A UV filter glass, 272 x 262 x 5 mm, is the window of a gel table. It must lie flush with the table and never touch the steel ledge that carries it. This part goes between them.

The ledge is 7 mm below the table's surface. The opening in the table's sheet above it is 275 x 265 mm, with the glass centred in it, and the clear window inside the ledge is 260 x 250 mm. After the glass is laid in, a sealant that doesn't sag is run into the gap round its edge and must not get into the window before it cures.

Glass and load press with 29 N in all. The inner edge sees 302 nm light, five minutes at a time. If the sealant ever leaks, buffer and 70% ethanol can reach the part. Rooms are 10 to 40 °C. It should stay put while the glass is lowered. We build 1,500 tables a year.

The glass needs a soft, even bed that doesn't sink, or its edge would no longer be flush. Solid rubber gives that. If only the two side strips carried everything, the pressure would be 29/(2 x 6 x 262) = 0.009 MPa, which hardly dents rubber; soft foam would give way. EPDM also stands up to UV, water and ethanol.

The thickness is what the glass leaves: 7 - 5 = 2 mm. The frame is one closed ring, 275 x 265 mm outside and 260 x 250 mm inside, so it keeps out of the light. Its sides are 7.5 mm wide. Of these, 6 mm lie under the glass and keep the sealant out of the window; the outer 1.5 mm form a floor under the gap.

A flat ring like this is cut from sheet with a steel-rule die, a cheap tool. The sheet is self-adhesive, which holds the ring on the ledge while the glass goes in.

The model, in OpenSCAD:

```openscad
// Glass pad, drawn where it lies in the product: the table's surface is at z = 210,
// and the window's centre at x = 0, y = 135 (LENS_Y).

$fn = 96;

TABLE = 210;
LENS_Y = 135;
WINDOW = [260, 250];
GLASS_LAP = 6;
GLASS = 5;
PAD = 2;
JOINT = 1.5;
REBATE = GLASS_LAP + JOINT;
GLASS_SEAT = TABLE - GLASS - PAD;
eps = 0.01;

module window(grow = 0, r = 3) {
    translate([0, LENS_Y])
        offset(r = r)
            square([WINDOW[0] + 2 * (grow - r), WINDOW[1] + 2 * (grow - r)], center = true);
}

module slab(z0, z1) {
    translate([0, 0, z0])
        linear_extrude(height = z1 - z0)
            children();
}

difference() {
    slab(GLASS_SEAT, TABLE - GLASS) window(REBATE);
    slab(GLASS_SEAT - eps, TABLE) window();
}
```
